Outer cover of a window cleaning robot, 30,000 a year, splashed with cleaner. It passes an 80 N handle pull to the chassis. Millimetres from the robot's middle: x right, y up, z off the glass.
- Chassis: rim 221x238, z 14; locating lip 216.2x233.2; 2.9 screws (±55,±108), (±47,0), z 42.
- Diamond ring: 169 square, corners R39, band 12, seat z 59.5; on each side two 2 mm pegs, 70 apart on the band's middle line.
- Handle on z 64: screws (±10,±27), nipples (±4,-42).
- Button bezel: 23 at (0,72); board screws (-16,68), (16,76), z 53.2.
- Speaker: 20 at (79,74.5), z 57.
- M8 socket: (91.5,-87), z 59.2.
- Rope: 4 at (105,-87), z 37.
- Spray horns: 20.3, z 27; right y 0,-43; left y 0; screws (103.7,16.5), (103.7,-26.5), (-103.7,-16.5), z 44.8.
- Pump screws: (±61.5,47), (±61.5,101), z 49.5.
- Top wall: tank neck 11 at x -84, z 33; flap tether x -94, z 45; fan exhaust.
- Tank screws: (-100.5,68), z 44.5; (-100.5,86), z 44.3.
- Leads: a bundle 6.4 wide, z 53.5, held at (-30,93), (75,93), (97,45), (90,-2), (97,-40).
- Handle's tubes: 3; both held at (32,-61.3), z 45.3 and 41.8; the feed also at (62,-47), z 45.3.

One moulding has to carry a dozen neighbours, so nearly everything is drawn along the mould's opening direction. ABS is enough, because the cover only gets splashes. The wall is 2.2 mm, the sides lean 1.3 degrees for release, and a shallow dome of 2,200 mm radius stiffens the top.

Pumps, tank, spray heads and board hang on bosses whose ends are the given seats. Ribs under the panel back up the handle, and one of them runs across to the two middle bosses, which take its pull to the chassis.

Only the horn seats and the top wall's openings lie across the draw, and three slides form them. Eleven slots of 3 x 13 mm let the exhaust out, and eleven 1.3 mm holes the sound. A collar and a rib brace the socket against a tug on the lead. The rope's hole is rounded at 1.5 mm so that it doesn't cut the braid. This rounding stops flush with the pocket's end wall: a full round would run 1.1 mm under that wall, where neither mould half can form it. The pocket's outer edge, over which the rope turns down the side, would chafe the braid if it were square: it has a radius of 0.8 mm, which is all that the 2.4 mm lip beside the hole has room for. The sprue stands under the handle, out of sight.

CAD program (CadQuery, mm):

```python
"""Shell."""

import math
import cadquery as cq

HEIGHT = 238
WALL, THIN, RIB = 2.2, 1.8, 1.4
DRAFT, FINE_DRAFT = 1, 0.6  # walls; ribs and bosses
GAP, LEAD, LAND = 0.2, 0.4, 2.8  # slip between mouldings, lead-in chamfers, length of a seat without draft
BOSS_D = 6.2
PILOT = 2.2
CLEAR = 3.3
SMALL_BOSS_D = 4.8
SMALL_PILOT = 1.7
EAR_T = 2.5
DECK_TOP = 14
DOME_Z, PANEL_Z = 63.3, 64
CEILING_Z = PANEL_Z - WALL
SHELL_W, SHELL_H, SHELL_R, SHELL_EDGE_R, SHELL_DRAFT, DOME_R = 221, HEIGHT, 12, 5.5, 1.3, 2200
RING_CORE = 91
RING_R = 39
RING_BAND = 12
RING_Z, RING_PEG_D, RING_PEG_PITCH = 59.5, 2, 70  # groove floor and pegs
SOUND_AT, SOUND_PITCH, SOUND_D = (79, 74.5), 3, 1.3
VENTS, VENT_PITCH, VENT_W, VENT_L, VENT_Z = 11, 6.4, 3, 13, 45
TOWER_Z = 42  # shell and chassis are screwed together at this height
EDGE_TOWERS = [(x, y) for x in (-55, 55) for y in (-108, 108)]
MID_TOWERS = [(-47, 0), (47, 0)]  # beside the handle
SPEAKER_D = 20
SPEAKER_Z = 57
LANE_X, LANE_Y, LANE_Z, TIE_AT = 97, 93, 53.5, (90, -2)  # the shell's leads run under its ceiling to one tie point
CHANNEL_Y, FEED_X, FEED_Z, RETURN_Z = 61.3, 62, 45.3, 41.8  # the handle's two tubes run at y = -CHANNEL_Y; the feed turns up at x = FEED_X
ROPE_Y = -87
POCKET_X = 102
POCKET_W = 12
POCKET_Z = 37
POCKET_EDGE_R = 0.8  # of the pocket's outer edge, over which the rope turns down the side
ROPE_HOLE_D, ROPE_TOP_X, ROPE_HOLE_R = 5.2, 105, 1.5  # the rope's rounded hole in the pocket's floor
SOCKET_AT, SOCKET_Z = (91.5, ROPE_Y), 59.2
SOCKET_PANEL = 2.6
SOCKET_THREAD = 8
SOCKET_ROOM_D, SOCKET_COLLAR_Z = 17, 52  # the collar's bore takes a 10 mm nut driver
HANDLE_W = 41
HANDLE_L = 102
TETHER_D = 3
HANDLE_SCREWS = [(x, y) for x in (-10, 10) for y in (-27, 27)]
OUTLET_AT = (4, -42)
RETURN_AT = (-4, -42)
BARB_D = 2.8
BUTTON_Y = 72
BEZEL_D = 23
BOARD_T, KEY_BOARD_Z = 1.6, 51.6
KEY_SCREWS = [(-16, -4), (16, 4)]
HORN_D = 20.3
HORN_Z = 27
SPRAYS = [(1, 0), (-1, 0), (1, -43)]  # side and height: right spray, left spray, atomiser
LUG_X = 16.5
LUG_Y = 17.8
LUG_Z = -6.5
STUD_AT = (-94, 45)
NECK_AT = (-84, 33)
NECK_OUTSIDE = 11
TANK_X = -82.5
TANK_Y = 63.5
TANK_Z = 37
TANK_FLANGE_X, TANK_FLANGE_Y, TANK_FLANGE_L, TANK_HOLES = 18, 6, 27, (4.5, 22.5)  # about the tank's open end
PUMP_X, PUMP_Y, PUMP_Z = 61.5, 74, 49.5  # a pump for each tank hangs from the shell
PUMP_SCREW_Y = 27


def slope(angle):
    return math.tan(math.radians(angle))


def turned(*profile):
    """A solid of revolution about z from (radius, z) corners."""
    return cq.Workplane("XZ").polyline(profile).close().revolve(360, (0, 0, 0), (0, 1, 0))


def disc(d, z0, z1):
    return cq.Workplane("XY", origin=(0, 0, z0)).circle(d / 2).extrude(z1 - z0)


def post(d, root, tip, angle=FINE_DRAFT):
    """A drafted boss or core, d across at its tip."""
    return turned((0, root), (d / 2 + abs(tip - root) * slope(angle), root), (d / 2, tip), (0, tip))


def bore(d, mouth, floor, lead=LEAD):
    """A cored hole: a lead-in at its mouth, then draft, and a straight land at its floor."""
    inward, taper = math.copysign(1, floor - mouth), max(abs(floor - mouth) - lead - LAND, 0)
    r = d / 2 + taper * slope(FINE_DRAFT)
    land = [(d / 2, floor - inward * LAND)] if taper else []
    return turned((0, mouth), (r + lead, mouth), (r, mouth + inward * lead), *land, (d / 2, floor), (0, floor))


def slab(w, l, root, tip, r=0, angle=FINE_DRAFT, turn=0):
    """A drafted block, rib or pocket, w x l at its root, with corners of radius r."""
    plan = cq.Sketch().rect(w, l, turn)
    if r:
        plan = plan.vertices().fillet(r).reset()
    base = cq.Plane((0, 0, root), (1, 0, 0), (0, 0, tip - root))
    return cq.Workplane(base).placeSketch(plan).extrude(abs(tip - root), taper=angle)


def d_shaft(d, flat, z0, z1):
    """A shaft or its bore with one flat, which faces +x."""
    beyond = cq.Workplane("XY", origin=(flat - d / 2, -d, z0)).box(d, 2 * d, z1 - z0, centered=False)
    return disc(d, z0, z1).cut(beyond)


def diamond(r, root, tip, angle=DRAFT):
    return slab(RING_CORE + 2 * r, RING_CORE + 2 * r, root, tip, r, angle, turn=45)


def placed(tool, places):
    """A copy of the tool at each place."""
    return cq.Workplane("XY").pushPoints(places).eachpoint(lambda loc: tool.val().moved(loc))


def ring_pegs():
    reach = RING_CORE / 2 + RING_R - RING_BAND / 2
    return [
        cq.Location((0, 0, 0), (0, 0, 1), 45 + 90 * k) * cq.Location((reach, side * RING_PEG_PITCH / 2, 0))
        for k in range(4)
        for side in (-1, 1)
    ]


def side_wall(half, height):
    """How far the shell's leaning side stands from the middle at this height."""
    return half - (height - DECK_TOP) * slope(SHELL_DRAFT)


def shell_body(inset):
    """The shell as one solid, inset from its outer face: dome, ring groove, raised panel and rope pocket."""
    dome = (
        cq.Workplane("XY")
        .sphere(DOME_R - inset)
        .rotate((0, 0, 0), (1, 0, 0), 90)
        .translate((0, 0, DOME_Z - DOME_R))
    )
    pocket = (
        cq.Workplane("XY", origin=(POCKET_X + 2 * POCKET_W, ROPE_Y, POCKET_Z - inset))
        .slot2D(4 * POCKET_W + 2 * inset, POCKET_W + 2 * inset)
        .extrude(PANEL_Z - POCKET_Z + inset, taper=-DRAFT)
    )
    return (
        slab(SHELL_W - 2 * inset, SHELL_H - 2 * inset, DECK_TOP, PANEL_Z + 2, SHELL_R - inset, SHELL_DRAFT)
        .intersect(dome)
        .faces("%SPHERE")
        .edges()
        .fillet(SHELL_EDGE_R - inset)
        .cut(diamond(RING_R + GAP + inset, RING_Z - inset, PANEL_Z + 2, -DRAFT))
        .union(diamond(RING_R - RING_BAND - GAP - inset, RING_Z - inset, PANEL_Z - inset))
        .cut(pocket)
    )


def side_cores():
    """What the three slides leave open: horn seats right and left; vents, filler and tether hole on top."""
    horns = [
        cq.Workplane("YZ", origin=(side * (SHELL_W / 2 - 4), y, HORN_Z)).circle((HORN_D + GAP) / 2).extrude(side * 8)
        for side, y in SPRAYS
    ]
    top = (
        cq.Workplane("XZ", origin=(0, SHELL_H / 2 + 4, 0))
        .pushPoints([((k - VENTS // 2) * VENT_PITCH, VENT_Z) for k in range(VENTS)])
        .slot2D(VENT_L, VENT_W, 90)
        .pushPoints([NECK_AT])
        .circle((NECK_OUTSIDE + 0.3) / 2)
        .pushPoints([STUD_AT])
        .circle(TETHER_D / 2)
        .extrude(8)
    )
    return [*horns, top]


def tank_flange_face(z, side):
    """Height of the inner tank's drafted flange, this far from the open end: its top (side 1) or its underside (side -1)."""
    return TANK_Z + TANK_FLANGE_Y + side * (EAR_T / 2 + (TANK_FLANGE_L - z) * slope(FINE_DRAFT))


HEAD_X = side_wall(SHELL_W / 2, HORN_Z)
HEAD_SCREWS = [(side * (HEAD_X + LUG_Z), y + side * LUG_X) for side, y in SPRAYS]
PUMP_SCREWS = [(s * PUMP_X, PUMP_Y + t * PUMP_SCREW_Y) for s in (1, -1) for t in (-1, 1)]
TANK_SCREWS = [(TANK_X - TANK_FLANGE_X, TANK_Y + z) for z in TANK_HOLES]
FORKS = [*[(at, turn, 6.4, LANE_Z + 3, LANE_Z - 3) for at, turn in (((-30, LANE_Y), 0), ((75, LANE_Y), 0), ((LANE_X, 45), 90), ((LANE_X, -40), 90), (TIE_AT, 0))],
         ((32, -CHANNEL_Y), 0, 3, FEED_Z + 1.6, RETURN_Z - 2), ((FEED_X, -47), 90, 3, FEED_Z + 1.6, FEED_Z - 3)]

key_screws = [(x, BUTTON_Y + y) for x, y in KEY_SCREWS]
# bosses for what hangs from the shell: place, diameter, pilot and seat
hung = [*[(at, SMALL_BOSS_D, SMALL_PILOT, HORN_Z + LUG_Y) for at in HEAD_SCREWS], *[(at, BOSS_D, PILOT, PUMP_Z) for at in PUMP_SCREWS],
        *[(at, BOSS_D, PILOT, tank_flange_face(z, 1)) for at, z in zip(TANK_SCREWS, TANK_HOLES)]]

room = (
    shell_body(WALL)
    .cut(placed(post(BOSS_D, PANEL_Z, TOWER_Z), EDGE_TOWERS + MID_TOWERS))
    # ties each boss to the wall
    .cut(placed(slab(RIB + GAP, 8, PANEL_Z, TOWER_Z + 2), [(x, y + math.copysign(6, y)) for x, y in EDGE_TOWERS]))
    # ribs under the handle
    .cut(slab(2 * MID_TOWERS[1][0], RIB, PANEL_Z - 1, CEILING_Z - 6))
    .cut(placed(slab(RIB, HANDLE_L - 6, PANEL_Z - 1, CEILING_Z - 5), [(x * (HANDLE_W - 6) / 2, 0) for x in (-1, 1)]))
)
for at, d, _, seat in hung:
    room = room.cut(post(d, PANEL_Z, seat).translate((*at, 0)))
for at, turn, gap, floor, tip in FORKS:
    fork = slab(THIN, gap + 2 * THIN + 0.6, PANEL_Z, tip).cut(slab(2 * THIN, gap + GAP, tip, floor))
    room = room.cut(fork.rotate((0, 0, 0), (0, 0, 1), turn).translate((*at, 0)))
room = room.cut(placed(post(SMALL_BOSS_D, PANEL_Z, KEY_BOARD_Z + BOARD_T), key_screws))
room = room.cut(post(SPEAKER_D + 2.6, PANEL_Z, SPEAKER_Z - 2.5).translate((*SOUND_AT, 0)))
# the socket's seat, with a collar and a rib that take a tug on the lead
socket_seat = (
    post(SOCKET_ROOM_D + 2 * THIN, PANEL_Z, SOCKET_COLLAR_Z)
    .union(slab(RIB + GAP, SHELL_H + 2 * ROPE_Y, PANEL_Z, SOCKET_COLLAR_Z))
    .cut(post(SOCKET_ROOM_D, SOCKET_COLLAR_Z, SOCKET_Z - SOCKET_PANEL))
)
room = room.cut(socket_seat.translate((*SOCKET_AT, 0)))

shell = (
    shell_body(0)
    .edges(cq.selectors.NearestToPointSelector((SHELL_W / 2, ROPE_Y, POCKET_Z)))
    .fillet(POCKET_EDGE_R)
    .cut(room)
)
for places, floor in ((EDGE_TOWERS, RING_Z - 2), (MID_TOWERS, CEILING_Z)):
    shell = shell.cut(placed(bore(PILOT - 0.2, TOWER_Z, floor), places))
shell = shell.cut(placed(bore(SMALL_PILOT, KEY_BOARD_Z + BOARD_T, CEILING_Z, 0.3), key_screws))
for at, _, pilot, seat in hung:
    shell = shell.cut(bore(pilot, seat, RING_Z - 2, 0.3).translate((*at, 0)))
sound_holes = [
    (SOUND_AT[0] + i * SOUND_PITCH, SOUND_AT[1] + j * SOUND_PITCH)
    for i in (-1, 0, 1)
    for j in range(-2, 3)
    if abs(j) < 2 or i == 0
]
shell = (
    shell.cut(placed(bore(RING_PEG_D + GAP, RING_Z, RING_Z - 4), ring_pegs()))
    .cut(placed(disc(CLEAR, CEILING_Z, PANEL_Z), HANDLE_SCREWS))
    .cut(placed(bore(BARB_D + 1.8, PANEL_Z, CEILING_Z), [OUTLET_AT, RETURN_AT]))
    .cut(bore(BEZEL_D + GAP, CEILING_Z, PANEL_Z).translate((0, BUTTON_Y, 0)))
    .cut(bore(SPEAKER_D + GAP, SPEAKER_Z - 2.5, SPEAKER_Z, 0.3).translate((*SOUND_AT, 0)))
    .cut(disc(SPEAKER_D - 3, SPEAKER_Z, SPEAKER_Z + 1.2).translate((*SOUND_AT, 0)))
    .cut(placed(disc(SOUND_D, SPEAKER_Z, PANEL_Z), sound_holes))
    .cut(disc(13, SOCKET_Z, PANEL_Z).translate((*SOCKET_AT, 0)))
    .cut(d_shaft(SOCKET_THREAD + GAP, SOCKET_THREAD - 0.5, SOCKET_Z - SOCKET_PANEL, SOCKET_Z).translate((*SOCKET_AT, 0)))
)
# the rope's hole; its rounding stops flush with the pocket's end wall
hole_r, bend = ROPE_HOLE_D / 2, ROPE_HOLE_R * math.sqrt(0.5)
rope_hole = (
    cq.Workplane("XZ")
    .moveTo(0, POCKET_Z - WALL)
    .lineTo(hole_r, POCKET_Z - WALL)
    .lineTo(hole_r, POCKET_Z - ROPE_HOLE_R)
    .threePointArc(
        (hole_r + ROPE_HOLE_R - bend, POCKET_Z - ROPE_HOLE_R + bend),
        (hole_r + ROPE_HOLE_R, POCKET_Z),
    )
    .lineTo(0, POCKET_Z)
    .close()
    .revolve(360, (0, 0, 0), (0, 1, 0))
    .translate((ROPE_TOP_X, ROPE_Y, 0))
    .intersect(disc(POCKET_W, POCKET_Z - WALL, PANEL_Z).translate((POCKET_X + POCKET_W / 2, ROPE_Y, 0)))
)
shell = shell.cut(rope_hole)
for core in side_cores():
    shell = shell.cut(core)

result = shell
```
